Design the palm-side cover for the middle segment of a prosthetic finger. Measured from the middle joint, x toward the tip and y toward the back, the segment is an aluminium link 10.6 mm wide from x = 8 on. Its two palm edges run from y = -5.2 at the joint to -4.5 at x = 25.5. Each edge is 2.4 mm wide, and 1.5 mm beyond x = 17.3.

A thin bar moves between them. It needs a way 2.3 mm wide, down to y = -6.6 at x = 8.5 and to -5.2 from x = 12. Tapped M2 holes lie on both sides at (15.5, 1.2). A separate back hood, 0.8 mm thick there, must be held by the same screws. A silicone pad about 1 mm thick goes on the outside and must not peel. A handle may press with 880 N. Wet use, 150 a year.

The cover passes the handle's load to the link, so it rests on both palm edges along its whole length, from x = 8.5 to 20.4. That gives about 51 mm² of contact and 880 / 51 = 17 MPa, against some 48 MPa for PA12. Springy sides alone would have to carry it by the screws.

A groove down the middle leaves the moving bar its way. Two ears, 1.1 mm thick, rise from the sides and lap over the hood. One countersunk M2 screw through each ear holds both pieces, and both come off with the linkage left together.

Silicone doesn't stick well to nylon, so the outside has four pockets, 1.4 mm at the mouth and 2.2 mm at the floor, that lock the pad in. Such undercuts, with a fitted inside and a curved outside, would make a mould with slides. Printed in nylon powder they cost nothing extra, which suits 150 a year.

The pockets' centres lie within 3.5 mm of the middle, though, and the pad's side edges are some 8 mm further round, where nothing keys them. Pockets alone would let those edges peel, so the nylon must also be primed for silicone before the pad is moulded on.

CAD program (FreeCAD, mm):

```python
"""Middle finger middle cover."""

import math
import FreeCAD as App
import Part
from FreeCAD import Vector

SECOND = 25.5  # length of the middle segment
PAD_HALF = 8.6  # half width of its pad
JOINT_R = 5.2
JOINT_HALF = 7.4
END_R, END_HALF = 4.5, 5.3
COUPLER_SLOT = 1.7
GRIP_THICK, PRINT_PLAY, COVER_RIM = 1, 0.25, 0.3
COVER_SCREW_HALF, LAP_HALF, EAR_R = 7.2, 6.1, 3
KEY_MOUTH, KEY_FLOOR, KEY_DEEP = 1.4, 2.2, 1  # undercut pockets that lock the grips to their covers
MIDDLE_SCREW = Vector(-10, 1.2, 0)  # from the end joint
MIDDLE_PLAN = [(-20, JOINT_HALF), (5.8, JOINT_HALF), (7.9, END_HALF), (40, END_HALF)]
SEAM = -1.4  # where the grip ends


def prism(points, way):
    """Extrudes the polygon through these points."""
    return Part.Face(Part.makePolygon(points + points[:1])).extrude(way)


def across(points, half):
    """Extrudes a side view to both sides of the middle plane."""
    return prism([Vector(x, y, -half) for x, y in points], Vector(0, 0, 2 * half))


def upward(y0, y1, points):
    """Extrudes a plan from y0 to y1, symmetric about the middle plane, from points (x, half width)."""
    sides = [Vector(x, y0, -half) for x, half in points] + [Vector(x, y0, half) for x, half in reversed(points)]
    return prism(sides, Vector(0, y1 - y0, 0))


def oval(a, b, power, count=24):
    """Points round a full oval of half axes a and b, from the top; power 2 is an ellipse."""
    points = []
    for k in range(count):
        angle = math.radians(90 + 360 * k / count)
        x, y = math.cos(angle), math.sin(angle)
        r = (abs(x) ** power + abs(y) ** power) ** (-1 / power)
        points.append((a * x * r, b * y * r))
    return points


def ring(points):
    curve = Part.BSplineCurve()
    curve.interpolate(Points=points, PeriodicFlag=True, Parameters=[float(k) for k in range(len(points) + 1)])
    return Part.Wire([curve.toShape()])


def limb(rows, power):
    """A smooth body along x through rows (x, half width, y of the palm side, y of the widest line, y of the back)."""
    rings = []
    for x, half, low, mid, top in rows:
        rings.append(ring([Vector(x, mid + v * (top - mid if v > 0 else mid - low), u) for u, v in oval(half, 1, power)]))
    return Part.makeLoft(rings, True, False, False, 8)


def band(start, end, start_arch, end_arch):
    """What lies between two arched ends, seen from the palm, up to the seam."""
    y = -20
    a, b = Vector(start - start_arch, y, -10), Vector(start - start_arch, y, 10)
    c, d = Vector(end + end_arch, y, 10), Vector(end + end_arch, y, -10)
    edges = [
        Part.Arc(a, Vector(start, y, 0), b).toShape(),
        Part.LineSegment(b, c).toShape(),
        Part.Arc(c, Vector(end, y, 0), d).toShape(),
        Part.LineSegment(d, a).toShape(),
    ]
    return Part.Face(Part.Wire(edges)).extrude(Vector(0, SEAM - y, 0))


# The solid core of the middle segment
end = SECOND - 5
inner = PAD_HALF - GRIP_THICK + 0.1
core = limb([(-17, inner - 0.3, -7, 0.1, 8.9), (4, inner, -7.5, 0.1, 9.7), (end + 3, inner - 0.8, -6.7, 0.1, 8.6)], 3.2)
cover = core.common(band(8.8 - COVER_RIM, end - 0.4 + COVER_RIM, 3.4, -0.8))

# Room for the middle link, whose underside is tangent to both of its joints
tilt = math.asin((JOINT_R - END_R) / SECOND)
near = (JOINT_R * math.sin(tilt), -JOINT_R * math.cos(tilt))
far = (SECOND + END_R * math.sin(tilt), -END_R * math.cos(tilt))
room = across([near, far, (far[0], 0), (near[0], 0)], 20)
room = room.common(upward(-20, 20, [(x + PRINT_PLAY, half) for x, half in MIDDLE_PLAN]))
cover = cover.cut(room)

# Slot for the coupler
slot = [(0, -6.6), (8.5, -6.6), (12, -5.2), (40, -5.2), (40, 6.4), (SECOND - 10, 6.4), (0, 3)]
cover = cover.cut(across(slot, COUPLER_SLOT / 2 + 0.3))

# The middle cover's two ears, which lap over the hood
screw = Vector(SECOND, 0, 0) + MIDDLE_SCREW
top = screw.y + EAR_R
ears = []
for z in (LAP_HALF, -COVER_SCREW_HALF):
    ear = Part.makeBox(2 * EAR_R, top - SEAM, COVER_SCREW_HALF - LAP_HALF, Vector(screw.x - EAR_R, SEAM, z))
    corners = [e for e in ear.Edges if e.CenterOfMass.y > top - 0.01 and abs(e.CenterOfMass.x - screw.x) > 1]
    ears.append(ear.makeFillet(EAR_R - 0.2, corners))
cover = cover.fuse(ears).removeSplitter()

# Countersinks for ISO 10642 M2
seats = []
for side in (1, -1):
    way = Vector(0, 0, side)
    place = Vector(screw.x, screw.y, side * COVER_SCREW_HALF)
    hole = Part.makeCylinder(1.25, 1.5, place - way * 2.5, way)
    seats.append(hole.fuse(Part.makeCone(1.25, 2.4, 1.15, place - way, way)))

# Pockets that widen inward, one row near each end of the grip
skin = max(core.Faces, key=lambda face: face.Area)
keys = []
for x, angle in ((10.1, 28), (SECOND - 7, 22)):
    for side in (1, -1):
        a = math.radians(side * angle)
        way = Vector(0, -math.cos(a), -math.sin(a))
        start = Vector(x, -1, 0)
        inside = core.common(Part.makeLine(start, start + way * 30))
        point = max((v.Point for v in inside.Vertexes), key=lambda p: p.dot(way))
        normal = skin.normalAt(*skin.Surface.parameter(point))
        keys.append(Part.makeCone(KEY_FLOOR / 2, KEY_MOUTH / 2, KEY_DEEP + 0.1, point - normal * KEY_DEEP, normal))

result = cover.cut(seats + keys).removeSplitter()
Part.show(result)
```
